Users pull plugs and change fuses on the open circuit board of a backpack robot. Cover the relay and controller on its upper half so that fingers and loose leads stay off them.

Datum: board centre projected onto the carrying plate; x sideways, z up, y away from the plate, mm. The board is 196 × 70, its outer face at y 6.6. The parts to cover stand up to 20 above that face and get warm. Fuses sit in a row at z −8 and sockets at z −26; both rows must stay open from behind. Two leads, 3 mm thick at most, run up from the sockets between board and cover, at about x ±40.

The plate has M4 threads at x ±115, z 9 and 21, and at this height ends at x ±166. A beam crosses above; its lower front edge lies at y 33.4, z 31.7.

There is no load beyond a hand leaning on it. Dry rooms, two a year.

A bridge over the board does the job: a hat section with a foot at each end and a lip along its lower edge, laser-cut from 2 mm 5052 and bent five times.

The sides stand at x ±103 outside, so there are 3 mm between their inner faces and the board's ends. The outer face lies at y 31. That leaves 22.4 mm above the board for 20 mm parts, and the cover stays in front of the beam's edge at 33.4.

It spans z 2 to 28. The lower edge stops 10 mm above the fuse row's centre line, so fuses and plugs come out with the cover in place. The top is open and the lip leaves a gap below, so air can rise through. Ten slots of 4 × 14 mm in the outer face let out more of the relay's heat and are too narrow for a finger. They end 4 mm above the lip's bend, which would pull them out of shape if they were closer.

The feet have 4.5 mm holes for the four M4 screws.

Without a lip the cover misses two needs. Under its lower edge a gap of 22.4 mm lets a finger in from the fuse row to the relay. And a hand that leans on the middle with 100 N bends the face, reckoned as a frame on hinged feet and without its slots, by 100 × 204³ × 0.0066 / (70,000 × 17.3) = 4.6 mm, while the tallest parts lie 2.4 mm behind it; at the slots the stress comes to about 310 MPa, and 5052-H32 yields at about 190.

So the lower edge has a fifth bend: a lip toward the board from x −96 to 96, its underside at z 2 and its edge at y 14. A notch at each end lets it bend without tearing. It leaves 7.4 mm for leads and air, too little for a finger.

The lip raises the face's second moment of area from 17 to about 1,900 mm⁴. About 1,000 of that counts at the slots, as an angle also bends sideways. The same hand then bends the face by 100 × 204³ / (48 × 70,000 × 1,000) = 0.25 mm. It pushes 12 mm above the lip, and so also twists the face by 600 × 102 / (26,000 × 70) = 0.034 rad, which adds 0.4 mm. The middle sinks about 0.7 mm of the 2.4 that are free; a push on the upper edge, 25 mm above the lip, takes about 2.0. The bending stress stays below 5,100 × 11 / 1,000 = 56 MPa.

The two leads pass the lower edge at y 26 to 27, where the lip would pinch them. The board's designer is asked to bring them down to y 11 before it, each through a gap 6 mm wide in the fuse row at about x ±40; the cover can't go on until they lie there. Under the cover, parts taller than 7 mm must stand above z 5, clear of the lip.

The model, in CadQuery:

```python
"""Board shield. It covers relay and microcontroller, and leaves fuses and plugs free; the battery's plug is pulled to switch off and to charge. Here z = 0 lies 55 mm above the board's centre."""

import cadquery as cq

SIDES = (-1, 1)
CLEAR = {2: 2.2, 2.5: 2.7, 3: 3.4, 4: 4.5, 5: 5.5}
SHEET = 2

EAR = 22
SHIELD_HALF, SHIELD_Z, SHIELD_DEEP = 103, (-53, -27), 31
LIP_HALF, LIP_EDGE = 96, 14  # along the lower edge: it keeps fingers out and stiffens the face
SHIELD_HOLES = [(a * (SHIELD_HALF + 12), z) for a in SIDES for z in (SHIELD_Z[0] + 7, SHIELD_Z[1] - 7)]


def hat(half, z0, z1, deep):
    """A hat section that stands on the back plate: half and deep are its outer faces."""
    bend = 2 * SHEET
    ear_end = half - SHEET + EAR
    return (
        cq.Workplane("XY", origin=(0, 0, z0))
        .moveTo(0, deep)
        .lineTo(half - bend, deep)
        .tangentArcPoint((bend, -bend))
        .lineTo(half, bend)
        .tangentArcPoint((SHEET, -SHEET))
        .lineTo(ear_end, SHEET)
        .lineTo(ear_end, 0)
        .lineTo(half + SHEET, 0)
        .tangentArcPoint((-bend, bend))
        .lineTo(half - SHEET, deep - bend)
        .tangentArcPoint((-SHEET, SHEET))
        .lineTo(0, deep - SHEET)
        .close()
        .extrude(z1 - z0)
        .mirror("YZ", union=True)
    )


inner, low, bend = SHIELD_DEEP - SHEET, SHIELD_Z[0], 2 * SHEET
notch = bend + 1

# room for the lip's bend, with notches at its ends, so that the lip bends without tearing
room = cq.Workplane("XY", origin=(0, inner, low)).box(
    2 * (LIP_HALF + SHEET), SHEET, notch, centered=(True, False, False)
)

lip = (
    cq.Workplane("YZ")
    .moveTo(LIP_EDGE, low)
    .lineTo(SHIELD_DEEP - bend, low)
    .tangentArcPoint((bend, bend))
    .lineTo(SHIELD_DEEP, low + notch)
    .lineTo(inner, low + notch)
    .lineTo(inner, low + bend)
    .tangentArcPoint((-SHEET, -SHEET))
    .lineTo(LIP_EDGE, low + SHEET)
    .close()
    .extrude(LIP_HALF, both=True)
)

slots = (
    cq.Workplane("XZ", origin=(0, SHIELD_DEEP, sum(SHIELD_Z) / 2 + SHEET))  # clear of the lip's bend
    .rarray(12, 1, 10, 1)
    .slot2D(14, 4, 90)
    .extrude(SHEET)
)

holes = (
    cq.Workplane("XZ", origin=(0, SHEET, 0))
    .pushPoints(SHIELD_HOLES)
    .circle(CLEAR[4] / 2)
    .extrude(SHEET)
)

result = hat(SHIELD_HALF, *SHIELD_Z, SHIELD_DEEP).cut(room).union(lip).cut(slots).cut(holes)
```
